Seven small blades of a plug-in electricity meter, 2.4 mm thick and 15.9 mm apart, carry its voltages and pulses at up to 1 A each; design the contact that grips one of them, even 0.5 mm off centre, in a sheltered outdoor box. Heights count from its seat, a recess 9.5 mm wide, 20.5 long and 1 deep: the blade's tip may come down to 17 mm, a 9.7 mm square window surrounds the contact from 10 to 17 mm, and an M4 screw from the front stands 11 mm from the blade's centre, in the blade's plane, over a 7 mm brass sleeve. The meter's current contacts grip at 27.5 mm, and since a fitter pushes all thirteen blades home with at most 445 N, these 28,000 contacts a year should open at a different moment.

This contact needs spring force without yielding, and its own moment to open. It is blanked from phosphor bronze strip and formed on a multi-slide into two leaves on one floor, with inside bend radii of two thicknesses.

The throat is 0.6 mm wide, so a 2.4 mm blade that sits 0.5 mm off centre moves one leaf 0.9 + 0.5 = 1.4 mm. With 1.2 mm sheet and 24 mm of leaf, the stress is 3 x 110,000 x 1.2 x 1.4/(2 x 24²) = 480 MPa, under the 550 MPa yield.

The throat lies 25 mm up, 2.5 mm deeper than in the current contacts, so the two kinds open one after the other and the peak push drops. At full reach the blade's tip passes 8 mm beyond it. Flared lips make a 6.4 mm mouth that leads the blade in.

The foot is 9 mm wide in the 9.5 mm recess, which keeps the screw from twisting the jaw out of line.

The part in OpenSCAD (millimetres):

```openscad
// Small jaw.

$fn = 96;

CLEAR_M4 = 4.5;
SMALL_W = 9;
SMALL_FOOT = 11;
t = 1.2;
gap = 0.6;
throat = 25;  // its throat lies deeper, so that the rows open one after the other
lean = 11;
flare = 15;
tip = 3.5;
lip = 3;
LIP_ANGLE = 40;
bend = 2.5 * t;  // centre line radius
eps = 0.01;

function toward(point, length, angle) = point + length * [cos(angle), sin(angle)];

function heading(a, b) = atan2(b.y - a.y, b.x - a.x);

function reversed(points) = [for (i = [len(points) - 1 : -1 : 0]) points[i]];

function both_sides(points) = concat([for (p = reversed(points)) [-p.x, p.y]], points);

// Points of the arc that rounds corner b, shifted to the left by shift
function arc(a, b, c, r, shift) =
    let (
        from = heading(a, b),
        turn = heading(b, c) - from,
        s = sign(turn),
        centre = toward(b, r / cos(turn / 2), from + turn / 2 + 90 * s),
        steps = ceil(abs(turn) * $fn / 360)
    )
    [for (i = [0 : steps]) toward(centre, r - s * shift, from + turn * i / steps - 90 * s)];

// One face of the sheet, at a distance of shift to the left of its centre line
function skin(points, r, shift) =
    let (n = len(points))
    concat(
        [toward(points[0], shift, heading(points[0], points[1]) + 90)],
        [for (i = [1 : n - 2]) each arc(points[i - 1], points[i], points[i + 1], r, shift)],
        [toward(points[n - 1], shift, heading(points[n - 2], points[n - 1]) + 90)]
    );

// Sheet bent along a centre line in XZ, centred on y.
module strip(points, width, t, r) {
    rotate([90, 0, 0])
        linear_extrude(width, center = true)
            polygon(concat(skin(points, r, t / 2), reversed(skin(points, r, -t / 2))));
}

// Root, throat, tip and lip of a leaf's centre line; its bends have a radius of two thicknesses.
x = (gap + t) / 2 - bend * (tan((lean + flare) / 2) * sin(lean) + cos(lean) - 1);
root = [x + (throat - t / 2) * tan(lean), t / 2];
end = toward([x, throat], tip, 90 - flare);
leaf_line = [root, [x, throat], end, toward(end, lip, 90 - LIP_ANGLE)];

floor_width = 2 * (root.x - bend * tan(45 + lean / 2));

module foot() {
    translate([-floor_width / 2, 0])
        square([floor_width, SMALL_FOOT]);
    translate([0, SMALL_W / 2 + 2 + (SMALL_FOOT - 2.5) / 2])
        offset(r = 1)
            square([SMALL_W - 2, SMALL_FOOT - 2.5 - 2], center = true);
}

difference() {
    union() {
        strip(both_sides(leaf_line), SMALL_W, t, bend);
        linear_extrude(t)
            foot();
    }
    translate([0, SMALL_FOOT, -eps])
        cylinder(d = CLEAR_M4, h = t + 2 * eps);
}
```
